Between the steel core of a small fan motor and its four coils there must be insulation; this part covers the core's upper end and the upper half of its slots. With the core's top face as datum, the slots run 6.3 mm down between radii of 4.75 and 7.6 mm, the teeth are 2.8 mm wide, and the slot mouths are 1.3 mm. The 7.6 mm arc over each tooth is centred 0.4 mm off the axis, square to the tooth and anticlockwise as seen from above, and the slots' corners beside the teeth are rounded to 0.3 mm. Four pips, 0.8 mm across, stand 0.2 mm up at 4.2 mm radius. A similar lining comes 3 mm up from the other end. Each coil builds up 1.7 mm thick and must not slip inward or outward. A magnet with an 18 mm bore turns round the core, and other turning parts pass 2.9 mm above it. The winding may reach 80 °C, the plastic must be V-0, and 500,000 are made a year.

The coils need a smooth former as well as insulation, so one moulding does both. It is injection moulded in PA6 V0, with nearly even walls that open along the axis.

A 0.6 mm plate lies on the core. Its 8.6 mm radius keeps it 0.4 mm from the magnet, and its 9.4 mm bore clears the pips. Liners reach 3 mm down the slots with 0.03 mm of play. They stop 0.3 mm short of the lining from below, so the two never hold each other off the core.

A collar inside and four guards outside rise 2.3 mm above the core. That is the plate plus the coil's 1.7 mm, and it leaves 0.6 mm below the turning parts. Between them is a channel about 1.6 mm wide for the wire. The slot mouths stay open at 1.3 mm, so the coils can be wound in place. The finished winding ties the part to the core.

The model, in FreeCAD:

```python
"""Upper insulator. A plate on the stack at z = 0, liners down the slots, and a collar and four guards that keep the coils."""

import math

import FreeCAD as App
import Part
from FreeCAD import Vector

POLES = 4
SHEETS = 18
SHEET_T = 0.35
POLE_SHIFT = 0.4
YOKE_R = 4.75
SHOE_R = 7.6
TOOTH_W = 2.8
MOUTH_W = 1.3
LINER, LINER_PLAY, LINER_DEPTH, GUARD_H, PLATE_R = 0.6, 0.03, 3, 1.7, 8.6
STACK_H = SHEETS * SHEET_T


def shoes(radius, height):
    """Four quarters of a circle, each shifted sideways."""
    root = math.sqrt(2 * radius**2 - POLE_SHIFT**2)
    near, far = (root - POLE_SHIFT) / 2, (root + POLE_SHIFT) / 2
    quarters = (
        ((near, -near), (radius, POLE_SHIFT), (far, far), (near, near)),
        ((near, near), (-POLE_SHIFT, radius), (-far, far), (-near, near)),
        ((-near, near), (-radius, -POLE_SHIFT), (-far, -far), (-near, -near)),
        ((-near, -near), (POLE_SHIFT, -radius), (far, -far), (near, -near)),
    )
    edges = []
    for quarter in quarters:
        start, middle, end, step = [Vector(x, y, 0) for x, y in quarter]
        edges.append(Part.Arc(start, middle, end).toShape())
        edges.append(Part.LineSegment(end, step).toShape())
    return Part.Face(Part.Wire(edges)).extrude(Vector(0, 0, height))


def slots(inset, height):
    """The stator's four winding slots and their mouths, inside a lining of that thickness."""
    tooth_w = TOOTH_W + 2 * inset
    mouth = Part.makeBox(3, MOUTH_W, height, Vector(SHOE_R - 1.5, -MOUTH_W / 2, 0))
    mouths = [
        mouth.rotated(Vector(0, 0, 0), Vector(0, 0, 1), (i + 0.5) * 360 / POLES)
        for i in range(POLES)
    ]
    pockets = (
        shoes(SHOE_R - inset, height)
        .cut(Part.makeCylinder(YOKE_R + inset, height))
        .cut(Part.makeBox(4 * SHOE_R, tooth_w, height, Vector(-2 * SHOE_R, -tooth_w / 2, 0)))
        .cut(Part.makeBox(tooth_w, 4 * SHOE_R, height, Vector(-tooth_w / 2, -2 * SHOE_R, 0)))
    )
    corners = [
        e for e in pockets.Edges
        if e.BoundBox.ZLength > height / 2
        and min(abs(e.CenterOfMass.x), abs(e.CenterOfMass.y)) < TOOTH_W
    ]
    return pockets.makeFillet(max(0.3 - inset, 0.1), corners).multiFuse(mouths).removeSplitter()


plate = Part.makeCylinder(PLATE_R, LINER)
collar = Part.makeCylinder(YOKE_R + LINER, LINER + GUARD_H)
bore = Part.makeCylinder(YOKE_R - 0.05, LINER + GUARD_H)
guards = shoes(SHOE_R + 0.1, LINER + GUARD_H).cut(shoes(SHOE_R - LINER, LINER + GUARD_H))

result = (
    plate
    .fuse(collar)
    .cut(bore)
    .fuse(guards)
    .fuse(slots(LINER_PLAY, LINER_DEPTH).translated(Vector(0, 0, -LINER_DEPTH)))
    .cut(slots(LINER, 2 * STACK_H).translated(Vector(0, 0, -STACK_H)))
    .removeSplitter()
)
Part.show(result)
```
